Dust cover and bearing block for a robot vacuum's sprung right wheel. In mm: x outward from the robot's centre line, y rearward from the axle, z up from the ground.

- Chassis floor at z 16.2, with 3.2 holes at (80, -71), (154, 14) and (115, 40.5), reached from below.
- Tyre 65 x 18, x 106 to 124, top at z 65. Its motor reaches inward to x 88 near y -58.
- The arm swings on a 4 x 70 pin along x, at y -62, z 18.2. Ribs on the chassis floor stop the pin's ends, at x 81.9 and 152.1.
- Its spring, 7 across, pulls 12.6 N on a 3 x 14 pin at (135, 10, 61.3). It's hooked on last, from above.
- The arm's finger stops upward at (137, 19, 58.2), with up to 17 N.
- Ceiling at z 70.3. Two ribs reach down from it to z 63, over the ends of the spring's pin. A 1.4 lead crosses at z 65.5, ahead of y -60.
- The motor's lead leaves inward at y -46, z 23, and the lift switch's at y -43, z 20.
- The bumper's inner wall, radius 171, moves 4 rearward.
- 50,000 a year.

One ABS moulding can keep dust out and carry pivot, spring and stop. It's an open-bottomed box with 1.8 mm walls, stepped in plan: wide at the front for the motor, narrow beside the tyre. The roof's underside at 66.3 clears the tyre by 1.3 mm.

Bare, the spring's slot would leave 8.5 x 71 of the roof open to dust, and the leads' notch 13 x 13.8 of the inner wall, so both are covered at assembly. One tape, 20 wide, goes over the slot after the spring and its pin, from x 125 to 145 and y -58 to 18. It covers the pin's seat too, which is 15.3 long at the roof, and has two 3.5 holes for the ceiling's ribs, at x 129.4 and 140.6, y 10. Up to 0.75 stays open round each rib. A patch of soft self-adhesive foam, 19 x 17 and 3 thick, goes over the notch, on the wall's face toward the robot's centre. It stands on the chassis floor, and a slit from below lets it over both leads.

- The pivot pin lies in notches open to below, 4.6 wide at the mouth and 4.04 at the seat. The chassis floor closes them and its ribs stop the pin's ends, so the pin needs no clips.
- The spring goes in through a slot in the roof, and its anchor pin drops into two cradles beside the slot, where the ceiling's ribs keep it.
- A short post under the roof meets the arm's finger.
- The roof is 4.5 lower at the front, for the lead. The outer front corner has a 10 mm radius, to clear the bumper.

Three bosses take thread-forming screws from below. The anchor pin's seat flares by 3.5 degrees and the leads' notch leans as much, so the two mould halves form them without slides.

The model, in CadQuery:

```python
"""Right wheel housing. Outward is -x here: it is drawn as its left twin, at +x, and mirrored at the end."""

import math
import cadquery as cq

DRAFT = 0.6
THIN = 1.8
CORNER_R = 1.1
WINDOW_DRAFT = 3.5
PILOT = 2.3
BOSS = 6.2


def polar(r, angle, centre=(0, 0)):
    return centre[0] + r * math.cos(math.radians(angle)), centre[1] + r * math.sin(math.radians(angle))


def turned(point, centre, angle):
    dx, dy = point[0] - centre[0], point[1] - centre[1]
    return polar(math.hypot(dx, dy), math.degrees(math.atan2(dy, dx)) + angle, centre)


def slope(angle):
    return math.tan(math.radians(angle))


BODY_R = 174
FLOOR_Z = 16.2
TYRE_D = 65
AXLE_Z = TYRE_D / 2
ARM_X = 125
PIVOT_Y, PIVOT_D, PIVOT_X, DROP = -62, 4, (82, 152), 26
PIVOT_Z = FLOOR_Z + PIVOT_D / 2
PIVOT = (PIVOT_Y, PIVOT_Z - AXLE_Z)
FINGER_R = 1.3
FINGER = [turned((y, FLOOR_Z + FINGER_R - AXLE_Z), PIVOT, DROP) for y in (12, 28)]  # lies on the floor at full drop
HORN = (-53, 28.8)
HORN_D = 3
SPRING_X = 135
SPRING_D = 7
SPRING_L = 66
ANCHOR_L = 14
HOUSING_Y, HOUSING_STEP, HOUSING_Z = (-77, 38.5), (101.5, -30), 68.1
HOUSING_SCREWS = [(80, -71), (154, 14), (115, 40.5)]
HOUSING_BOSS_Z, LEDGE_Y, LEDGE_DROP = 26, -60, 4.5


def revolved(*profile):
    """A profile of (radius, height) revolved about z."""
    return cq.Workplane("XZ").polyline(profile).close().revolve(360, (0, 0, 0), (0, 1, 0))


ANCHOR_Y, SPRING_Z = HORN[0] - HORN_D + SPRING_L, AXLE_Z + HORN[1]


def housing_outline(inset):
    (x0, x1), (y0, y1), (xs, ys) = PIVOT_X, HOUSING_Y, HOUSING_STEP
    x0, x1, y0, y1, xs, ys = x0 + inset, x1 - inset, y0 + inset, y1 - inset, xs + inset, ys - inset
    return (
        cq.Sketch()
        .polygon([(x0, y0), (x1, y0), (x1, y1), (xs, y1), (xs, ys), (x0, ys), (x0, y0)])
        .vertices("<X or >Y")
        .fillet(4.5 - inset)
        .reset()
        .vertices(cq.selectors.NearestToPointSelector((xs, ys, 0)))
        .fillet(CORNER_R + inset)
        .reset()
        .vertices(cq.selectors.NearestToPointSelector((x1, y0, 0)))
        .fillet(10 - inset)  # the bumper sways past this corner
        .reset()
    )


def housing_block(inset, top):
    """The housing's outline from the floor to the top; it narrows upward by the draft."""
    height = top - FLOOR_Z
    upper = housing_outline(inset + height * slope(DRAFT)).moved(cq.Location((0, 0, height)))
    return (
        cq.Workplane("XY", origin=(0, 0, FLOOR_Z))
        .placeSketch(housing_outline(inset), upper)
        .loft(ruled=True)
    )


def housing_ways():
    """What is cut out of the left wheel housing: the spring's slot, the seat of its anchor pin, the pivot pin's notches and the way of the leads.
    At assembly a tape covers slot and seat, and a foam patch the way of the leads."""
    slot_depth = HOUSING_Z - SPRING_Z + 6
    inset = slot_depth * slope(DRAFT)
    width, length = SPRING_D + 1.8, SPRING_L + 5
    slot = (
        cq.Workplane("XY", origin=(SPRING_X, ANCHOR_Y + (5 - SPRING_L) / 2, SPRING_Z - 6))
        .placeSketch(
            cq.Sketch().rect(width, length).vertices().fillet(1).reset(),
            cq.Sketch()
            .rect(width - 2 * inset, length - 2 * inset)
            .vertices()
            .fillet(1 - inset)
            .reset()
            .moved(cq.Location((0, 0, slot_depth))),
        )
        .loft(ruled=True)
    )
    seat_depth = HOUSING_Z - SPRING_Z + HORN_D / 2
    flare = 2 * seat_depth * slope(WINDOW_DRAFT)
    seat = (
        cq.Workplane("XY", origin=(SPRING_X, ANCHOR_Y, HOUSING_Z))
        .rect(ANCHOR_L + 0.3 + flare, HORN_D + flare)
        .extrude(-seat_depth, taper=WINDOW_DRAFT)
    )
    notch_r = PIVOT_D / 2 + 0.02
    notch = (
        cq.Workplane("YZ", origin=(PIVOT_X[0] - 1, 0, 0))
        .moveTo(PIVOT_Y - notch_r, PIVOT_Z)
        .lineTo(PIVOT_Y - 2.3, FLOOR_Z)
        .lineTo(PIVOT_Y + 2.3, FLOOR_Z)
        .lineTo(PIVOT_Y + notch_r, PIVOT_Z)
        .threePointArc((PIVOT_Y, PIVOT_Z + notch_r), (PIVOT_Y - notch_r, PIVOT_Z))
        .close()
        .extrude(PIVOT_X[1] - PIVOT_X[0] + 2)
    )
    leads = (
        cq.Workplane("XY", origin=(PIVOT_X[0] + 1.25, -46, FLOOR_Z))
        .rect(5.5, 13)
        .extrude(30 - FLOOR_Z, taper=WINDOW_DRAFT)
    )
    return slot, seat, notch, leads


def make_left_wheel_housing():
    roof = HOUSING_Z - THIN

    room_step = (
        cq.Workplane("XY", origin=(0, 0, HOUSING_Z))
        .moveTo(BODY_R / 2, (LEDGE_Y + THIN - BODY_R) / 2)
        .rect(BODY_R, BODY_R + LEDGE_Y + THIN)
        .extrude(roof - LEDGE_DROP - HOUSING_Z, taper=DRAFT)
    )
    room = (
        housing_block(THIN, roof)
        .cut(room_step)
        .edges()
        .filter(lambda e: roof - LEDGE_DROP - 0.1 < e.Center().z < roof + 0.1)
        .fillet(CORNER_R)
    )

    # the wall sensor's lead lies on this ledge
    ledge = (
        cq.Workplane("XY", origin=(0, 0, HOUSING_Z + 1))
        .moveTo(BODY_R / 2, (LEDGE_Y - BODY_R) / 2)
        .rect(BODY_R, BODY_R + LEDGE_Y)
        .extrude(-LEDGE_DROP - 1, taper=DRAFT)
        .faces("<Z")
        .edges()
        .fillet(CORNER_R)
    )
    housing = housing_block(0, HOUSING_Z).faces(">Z").edges().fillet(1.5).cut(ledge)

    boss_r = (BOSS + 0.4) / 2
    boss = revolved(
        (0, FLOOR_Z),
        (boss_r, FLOOR_Z),
        (boss_r - (HOUSING_BOSS_Z - FLOOR_Z) * slope(DRAFT), HOUSING_BOSS_Z),
        (0, HOUSING_BOSS_Z),
    )
    for x, y in HOUSING_SCREWS:
        housing = housing.union(boss.translate((x, y, 0)))
    housing = housing.cut(room)

    bore = revolved(
        (0, FLOOR_Z),
        (PILOT / 2 + 0.4, FLOOR_Z),
        (PILOT / 2, FLOOR_Z + 0.4),
        (PILOT / 2, HOUSING_BOSS_Z),
        (0, HOUSING_BOSS_Z),
    )
    for x, y in HOUSING_SCREWS:
        housing = housing.cut(bore.translate((x, y, 0)))

    # the spring is hooked on through a slot in the roof, and its anchor pin dropped into two cradles
    cradles = (
        cq.Workplane("XY", origin=(SPRING_X, ANCHOR_Y, roof))
        .rect(ANCHOR_L + 4, HORN_D + 4)
        .extrude(SPRING_Z - HORN_D / 2 - THIN - roof, taper=DRAFT)
    )
    # upper stop, which carries the robot
    stop = (
        cq.Workplane("XY", origin=(ARM_X + 12, FINGER[1][0], roof))
        .rect(8, 2.4)
        .extrude(AXLE_Z + FINGER[1][1] + FINGER_R - 0.1 - roof, taper=DRAFT)
    )
    housing = housing.union(cradles).union(stop)

    for way in housing_ways():
        housing = housing.cut(way)
    return housing


result = cq.Workplane(obj=make_left_wheel_housing().val().mirror("YZ").fix())
```
